Design the rear wall of the operator's console, which also joins the console to its post.

Datum is the middle of the console, seen from the front. The cover is an open box 230 wide, 280 high and 60 mm deep. It is held by four M5 spacers at 200 x 250 mm centres, which stand on your part.

The post is a 45 mm square steel tube. Its centre is 25 mm right of datum, and its top is 10 mm below datum, so it backs the lower 130 mm of the console. Three cables of 4 to 6 mm come up on the post's right side and must enter the console.

Worst load: a 150 N slap on the stop button, 55 mm left of datum and 85 mm below it. Indoors, with lint. 200 a year.

A flat plate does this job: S235, 3 mm thick, laser-cut to 230 x 280 mm, the cover's own outline. It is welded to the post's face and coated with it.

The slap sets the thickness. If one spacer takes all of it, 102 mm from the post's edge, the bending moment is 150 x 102 = 15.3 N m. Across the 130 mm backed by the post, a 3 mm plate has a section modulus of 200 mm³, which gives about 77 MPa. S235 yields at 235 MPa.

Four 5.5 mm holes take the spacers' screws from behind. All lie clear of the post.

The cable hole is 30 mm wide, which leaves room for a grommet. It sits 72 mm right of the middle and 20 mm up: beside the post by 9.5 mm, and above its top.

CAD program (CadQuery, mm):

```python
"""Console back. The origin is the console's middle, on the face that carries the spacers; seen from the front, x runs left and y up, and z runs back to the post."""

import cadquery as cq

T3 = 3.04
CLEAR = {3: 3.4, 4: 4.5, 5: 5.5, 6: 6.6, 8: 9, 10: 11}
PILLAR_L = 60
CONSOLE_SIZE = (230, 280, PILLAR_L)
CONSOLE_POSTS = (200, 250)

CONSOLE_CABLE_AT = (-72, 20)

result = (
    cq.Workplane("XY")
    .rect(*CONSOLE_SIZE[:2])
    .extrude(T3)
    .edges("|Z")
    .fillet(3)
    .cut(cq.Workplane("XY").rarray(*CONSOLE_POSTS, 2, 2).circle(CLEAR[5] / 2).extrude(T3))
    .cut(cq.Workplane("XY").center(*CONSOLE_CABLE_AT).circle(30 / 2).extrude(T3))
)
```
